A lamp inside each front rotor housing of a drone shines outward through a band-shaped opening. Design the pane.

Datum: rotor axis, with heights from the arm's underside; the opening is centred on the outboard direction.

- Housing wall: outside radius 14.8 mm, inside radius 13.8 mm at the opening.
- Opening: sill at z 14.5, open at the top at z 22. It is 22.6 mm wide at the sill, and each end leans outward by 3° going up.
- A deck, z 21 to 22, has a curved slot at each end of the opening. The slots lie between radii 12.25 and 13.59 mm, start 9.3 mm from the centre line, and end 5 mm outboard of the rotor axis. Over the full width of the opening the deck is cut back to radius 13.45 mm.
- An upper housing closes down on z 22 after the pane is in.
- A gear wheel of 12.2 mm radius turns below z 12.3.
- The pane must not fall out or rattle free; no tools or glue at assembly.
- 200,000 a year.

The pane drops in from above and is trapped by the upper housing, so it needs no fastener. The deck's edge, 0.1 mm behind the band, keeps it from moving inward. What remains is to stop it from moving outward.

It is a curved band between radii 13.55 and 14.75 mm, flush with the wall outside. Its ends lean as the opening's do, with 0.1 mm of play at the back, and its height there of 7.4 mm leaves 0.05 mm at the top and bottom.

Behind each end stands a tab, between radii 12.35 and 13.55 mm. It slides down through the deck's slot, which holds it with 0.04 mm to spare on the outside, and its end reaches behind the wall beside the opening. The tabs run the full height of the band, so, but for the leaning ends and the mould's draft, the section is the same all the way down.

Milky polycarbonate spreads the lamp's light and stands knocks. Band and tabs are both 1.2 mm thick. Where a tab backs the band, over some 3 mm, that makes 2.4 mm, and the outer face may show a shallow sink there.

The mould opens along the outboard direction and parts at radius 13.55 mm, between band and tabs, so the curved faces come free. The top, the foot, the band's ends and the tabs' edges nearest the centre line lie along that pull, up to 2.3 mm deep. Without draft they would drag on the mould; they need about 0.5°, and lean by at least 0.8°. The band narrows outboard and the tabs inboard. Top and foot each draw in by 0.04 mm on both sides of the parting, so at the band's outer face the gaps above and below it are 0.09 mm, and those at its ends up to 0.14 mm.

The model, in CadQuery:

```python
"""Pod window. A milky band round the outboard side of a front pod; a tab at each end stands behind the wall."""

import math
import cadquery as cq

DRAFT = 0.8  # degrees, at least, on every face along the pull, which is outboard (+x)
LEAN = math.tan(math.radians(DRAFT))
SHUT_OFF = 3  # degrees, on every edge of an opening along which the mould's halves shut on each other
PLAY = 0.1  # between mouldings that lie against each other
POD_SEAM_Z = 22
WINDOW_HALF, WINDOW_Z, WINDOW_R, WINDOW_THICK = 11.3, 14.5, 13.55, 1.2  # the half width is that at the sill
TAB_Y, TAB_ANGLE = 9.5, 63


def polar(radius, angle):
    return (radius * math.cos(math.radians(angle)), radius * math.sin(math.radians(angle)))


def window_sides(play=0):
    # The ends lean as those of the housing's opening do, where the housing's mould shuts off, and draw in outboard by the pane's own draft
    back, front = WINDOW_HALF - play, WINDOW_HALF - play - 13 * LEAN
    return (
        cq.Workplane("XY", origin=(0, 0, WINDOW_Z))
        .polyline([(7, -back), (20, -front), (20, front), (7, back)])
        .close()
        .extrude(POD_SEAM_Z + 1 - WINDOW_Z, taper=-SHUT_OFF)
    )


def hoop(near, far):
    """A ring between two radii, whose top and foot draw in from the mould's parting at WINDOW_R."""
    lean = LEAN / math.cos(math.radians(TAB_ANGLE))  # so that the tabs' ends, farthest from the pull, still have the draft
    low = [(r, WINDOW_Z + PLAY / 2 + abs(r - WINDOW_R) * lean) for r in (near, far)]
    high = [(r, POD_SEAM_Z - PLAY / 2 - abs(r - WINDOW_R) * lean) for r in (far, near)]
    return cq.Workplane("XZ").polyline(low + high).close().revolve(360, (0, 0, 0), (0, 1, 0))


# The band narrows outboard from the parting, and the tabs inboard
band = hoop(WINDOW_R, WINDOW_R + WINDOW_THICK).intersect(window_sides(PLAY))
tab_plan = [polar(10, TAB_ANGLE), (7, TAB_Y), (20, TAB_Y - 13 * LEAN), polar(40, TAB_ANGLE)]
tab = hoop(WINDOW_R - WINDOW_THICK, WINDOW_R).intersect(
    cq.Workplane("XY", origin=(0, 0, WINDOW_Z)).polyline(tab_plan).close().extrude(POD_SEAM_Z - WINDOW_Z)
)

result = band.union(tab).union(tab.mirror("XZ"))
```
